- Keeps heat from escaping below a heated print bed.
- Datum: centre of the bed.
- Above: a flat silicone heating mat, 490 mm square, at up to 150 °C.
- Through it pass supports at (0, 0), (±190, 0) and (±190, ±190). The widest item on them is a 12 mm washer.
- Below: a moving plate 28.5 mm under the mat; fittings fill its lowest 10 mm.
- The bed shuttles at 100 mm/s, so nothing may sag or shed into the guides.
- The mat has 1,000 W for heating up and holding temperature.
- One per machine, 300 a year.

The layer has to cover the whole mat, stay light and survive 150 °C against its face. Aramid felt is good to 200 °C.

It is 6 mm thick. Taking 0.04 W/m K, conduction through 0.24 m² is 1.6 W/K. With the air film below taken as 10 W/m² K, about 125 W escapes at 130 K above the room, against some 310 W from a bare mat. That leaves more of the 1,000 W for heating up. The thickness also leaves more than 12 mm above the fittings.

The outline matches the mat at 490 mm square, with 3 mm corners. Seven 14 mm holes clear the 12 mm washers by 1 mm all round.

A steel-rule die cuts outline and holes in one stroke. The felt is bonded to the mat over its full face, so it can't sag between the supports.

The model, in CadQuery:

```python
"""Bed felt."""

import cadquery as cq

SPRING_PITCH = 190
FELT_T = 6
MAT = 490
MAT_CORNER = 3
SIDES = (-1, 1)

SPRINGS = [(s * SPRING_PITCH, j * SPRING_PITCH) for s in SIDES for j in (-1, 0, 1)]
BED_POSTS = [(0, 0), *SPRINGS]
size = MAT
thickness = FELT_T
hole = 14
points = BED_POSTS

result = (
    cq.Workplane("XY")
    .rect(size, size)
    .extrude(thickness)
    .edges("|Z")
    .fillet(MAT_CORNER)
    .cut(cq.Workplane("XY").pushPoints(points).circle(hole / 2).extrude(thickness))
)
```
